When a child holds a toy's leg, the drive has to slip. This piece connects the last gear to the crank shaft; 60,000 a year.

Datum: the gear's dogged face, on the shaft's axis; plus is toward the dogs.
- The gear is 2.5 mm thick, with a 5.28 mm bore. Its six dogs are 0.6 mm high, from 3.1 to 5.1 mm radius, with flanks 60 degrees from the axis.
- The gear backs off to slip. A spring, 6 mm inside, returns it with up to 15.6 N from a crank's face at -7.9 mm.
- The shaft is 2.4 mm square throughout this length.
- An eccentric's end at +5.3 mm takes the thrust.
- A neighbouring wheel at +2.2 to +4.7 mm comes within 3.15 mm of the axis.
- Slip torque may reach 112 mN m. Parts are greased.

Because the gear moves and this piece stays still, nothing slides on the square under load. The gear slides on a round sleeve instead, 5.2 mm across, which also guides the spring and reaches to within 0.1 mm of the crank.

The dogs sit under a disc 11 mm across and 1.2 mm thick. They match the gear's, with flanks that push it away once the torque overcomes the spring. Acetal on acetal, greased, keeps that friction low. It still varies, so the slip torque has to be measured.

Above the disc the body narrows to 5.3 mm, which passes the neighbouring wheel by 0.5 mm, and runs on to the eccentric to hand over the spring's thrust. The disc's top clears the same wheel by 0.4 mm.

The square hole is 2.45 mm wide and 8.8 mm long, with a lead-in, and leaves about 0.9 mm of sleeve at its corners. Beyond it the bore is round and clears the shaft. Moulding forms dogs and square together.

The part in FreeCAD (millimetres):

```python
"""Clutch. Its sleeve carries the output gear and guides the spring; with the eccentric it fills the shaft from crank to crank.
The datum, the gear's dogged face, lies at z = -3 here; plus is +z."""

import math
import FreeCAD as App
import Part
from FreeCAD import Vector

DRAFT, PIN_DRAFT = 0.7, 0.6
LEAD = 0.4  # chamfers that lead a pin into its hole

WHEEL_FACE, END_PLAY = 2.5, 0.1
SECOND_Z = 2.3
OUTPUT_Z = -5.5
CASE_INSIDE = 11
SQUARE_HOLE = 2.45
DOGS, DOG_HEIGHT, DOG_FLANK, CLUTCH_D, CLUTCH_DISC, CLUTCH_SLEEVE, CLUTCH_LIFT = 6, 0.6, 60, 11, 1.2, 5.2, 1
CLUTCH_Z = OUTPUT_Z + WHEEL_FACE + DOG_HEIGHT
CRANK_END = CASE_INSIDE - 0.1


def post(d, z0, z1, draft=DRAFT):
    """A round post, d across at z0 and narrowing by the draft toward z1."""
    base, axis, high = Vector(0, 0, z0), Vector(0, 0, z1 - z0), abs(z1 - z0)
    if not draft:
        return Part.makeCylinder(d / 2, high, base, axis)
    return Part.makeCone(d / 2, d / 2 - high * math.tan(math.radians(draft)), high, base, axis)


def peg(d, z0, z1, draft=DRAFT, lead=LEAD):
    """A post with a chamfered tip."""
    solid = post(d, z0, z1, draft)
    return solid.makeChamfer(lead, [e for e in solid.Edges if abs(e.CenterOfMass.z - z1) < 1e-4])


def polygon(points):
    """A closed outline through the points."""
    return Part.makePolygon(points + points[:1])


def radial_teeth(count, first, radii, z, height, widths):
    """Teeth on a face. widths: at the root and at the tip, each at the inner and the outer radius."""
    def outline(level, pair):
        (r0, r1), (w0, w1) = radii, pair
        return polygon([Vector(r0, -w0 / 2, level), Vector(r1, -w1 / 2, level),
                        Vector(r1, w1 / 2, level), Vector(r0, w0 / 2, level)])

    one = Part.makeLoft([outline(z, widths[0]), outline(z + height, widths[1])], True, True)
    return [one.rotated(Vector(0, 0, 0), Vector(0, 0, 1), first + 360 * k / count) for k in range(count)]


def dogs(z, height, first):
    """The clutch's teeth; they mesh with their like."""
    radii, slope = (CLUTCH_SLEEVE / 2 + 0.5, CLUTCH_D / 2 - 0.4), DOG_HEIGHT * math.tan(math.radians(DOG_FLANK))
    middle = [2 * r * math.tan(math.pi / DOGS / 2) - 0.04 for r in radii]
    return radial_teeth(DOGS, first, radii, z, height, ([w + slope for w in middle], [w - slope for w in middle]))


def square_hole(mouth, end):
    """A hole for the crank shaft's square, and its lead-in."""
    def outline(across, z):
        return polygon([Vector(x * across / 2, y * across / 2, z) for x, y in ((1, 1), (-1, 1), (-1, -1), (1, -1))])

    hole = Part.makeBox(SQUARE_HOLE, SQUARE_HOLE, abs(end - mouth),
                        Vector(-SQUARE_HOLE / 2, -SQUARE_HOLE / 2, min(mouth, end)))
    lead_in = Part.makeLoft([outline(SQUARE_HOLE + 0.5, mouth),
                             outline(SQUARE_HOLE, mouth + math.copysign(LEAD, end - mouth))], True, True)
    return [hole, lead_in]


seat, end = OUTPUT_Z - CLUTCH_LIFT, END_PLAY - CRANK_END
clutch = post(CLUTCH_D, CLUTCH_Z, CLUTCH_Z + CLUTCH_DISC, 0)
clutch = clutch.multiFuse([
    post(CLUTCH_SLEEVE + 0.1, CLUTCH_Z + CLUTCH_DISC, SECOND_Z),
    post(CLUTCH_SLEEVE, CLUTCH_Z, seat, 0),
    peg(CLUTCH_SLEEVE, seat, end, lead=0.2),
    *dogs(CLUTCH_Z, -DOG_HEIGHT, 180 / DOGS),
]).removeSplitter()
for tool in [*square_hole(SECOND_Z, seat), post(SQUARE_HOLE * math.sqrt(2) + 0.05, seat, end, -PIN_DRAFT)]:
    clutch = clutch.cut(tool)

result = clutch.removeSplitter()
Part.show(result)
```
